The operator reads a table's height from this scale, which turns with an upright lift screw of 0.75 mm pitch and must show 0.05 mm clearly. Heights are from the table's top. The screw's plain stem, 8 mm across, stands up through the middle to 49 mm; a hand knob 35 mm across at its foot sits on the same stem from 36 mm upwards. A fixed pointer reaches up to 13 mm, with its inner face 25.5 mm from the axis. Table, screw and pointer rise together. It is turned by hand only, indoors, and 150 are made a year.

One turn is 0.75 mm, so 15 divisions make 0.05 mm each. Half divisions between them give 30 marks. On a 48 mm drum they stand π x 48 / 30 = 5 mm apart, which is easy to read and to split by eye.

The drum begins 14 mm above the table, just over the pointer's tip, and its surface lies 1.5 mm further in. Whole divisions are 8 mm long and half ones 4 mm, all starting at the lower edge, where the pointer is. They are cut 0.15 mm deep.

The 15 whole marks are all alike, so without figures nothing would tell the zero from the rest once the dial has turned. Every fifth whole mark therefore has an engraved figure, 0, 25 and 50 for hundredths of a millimetre. The figures are 3 mm high, in strokes 0.4 mm wide and as deep as the marks, and stand in the middle of the 5 mm between the whole marks and the rim. They rise clockwise seen from above, as the right-hand screw lifts the table when it turns anticlockwise. The 0 is 114° round from the set screw, so the pointer doesn't hide the screw while zero is set.

Below the drum the body narrows to 24 mm, clear of the pointer, and starts 2 mm above the table so that it can't rub. Above, it widens to 51 mm and slopes in to 37 mm to meet the knob.

An M4 set screw in the narrow foot fixes it at any angle, so zero can be set. 6061 is turned, engraved and clear anodised.

The part in CadQuery (millimetres):

```python
"""Dial. The table's top is at z = 266, and the screw's axis is the z axis."""

import cadquery as cq

SMALL_BEARING = (8, 12.5, 22, 7)
DIAL_Z, SCALE_D, SCALE_Z, DIAL_DIVISIONS, TICK = 268, 48, 280, 15, (1, 0.15)  # a tick's cutter and depth
KNOB_Z = 302
DIAL_SCREW_Z = DIAL_Z + 4
DIGIT, DIGIT_Z, DIGIT_TURN = (1.6, 3), 290.5, 5.5  # an engraved digit's width and height, its middle, and the degrees from one to the next
ISLANDS = {  # what the 0.4 strokes leave standing in each digit: width, height and places
    "0": (0.8, 2.2, [(0, 0)]),
    "2": (2, 0.9, [(-0.6, 0.65), (0.6, -0.65)]),
    "5": (2, 0.9, [(0.6, 0.65), (-0.6, -0.65)]),
}


def turned(profile):
    """Revolves a profile of (diameter, z) about an upright axis."""
    return cq.Workplane("XZ").polyline([(d / 2, z) for d, z in profile]).close().revolve(360, (0, 0), (0, 1))


def dial_ticks(start, length):
    """Round grooves of one length, one per division, from a start angle."""
    return (
        cq.Workplane("XY", origin=(0, 0, SCALE_Z))
        .polarArray((SCALE_D + TICK[0]) / 2 - TICK[1], start, 360, DIAL_DIVISIONS)
        .circle(TICK[0] / 2)
        .extrude(length)
    )


def dial_digit(name, angle):
    """A block digit, upright on the drum at that angle and as deep as the ticks."""
    face = cq.Workplane("YZ", origin=(SCALE_D / 2 - TICK[1], 0, DIGIT_Z))
    width, height, places = ISLANDS[name]
    block = face.rect(*DIGIT).extrude(1)
    islands = face.pushPoints(places).rect(width, height).extrude(1)
    return block.cut(islands).rotate((0, 0, 0), (0, 0, 1), angle)


bore = SMALL_BEARING[0]
dial = turned([(bore, DIAL_Z), (24, DIAL_Z), (24, DIAL_Z + 7), (34, SCALE_Z), (SCALE_D, SCALE_Z), (SCALE_D, 293), (51, 293), (51, 296), (37, KNOB_Z), (bore, KNOB_Z)])

# whole and half divisions
dial = dial.cut(dial_ticks(0, 8)).cut(dial_ticks(180 / DIAL_DIVISIONS, 4))

# hundredths over every fifth whole mark, rising clockwise seen from above
for mark, number in ((1, "0"), (6, "25"), (11, "50")):
    for k, name in enumerate(number):
        dial = dial.cut(dial_digit(name, (k - (len(number) - 1) / 2) * DIGIT_TURN - mark * 360 / DIAL_DIVISIONS))

# screw hole, on the +y side only
dial = dial.cut(cq.Workplane("XZ", origin=(0, 0, DIAL_SCREW_Z)).circle(4 / 2).extrude(-SCALE_D))

result = dial
```
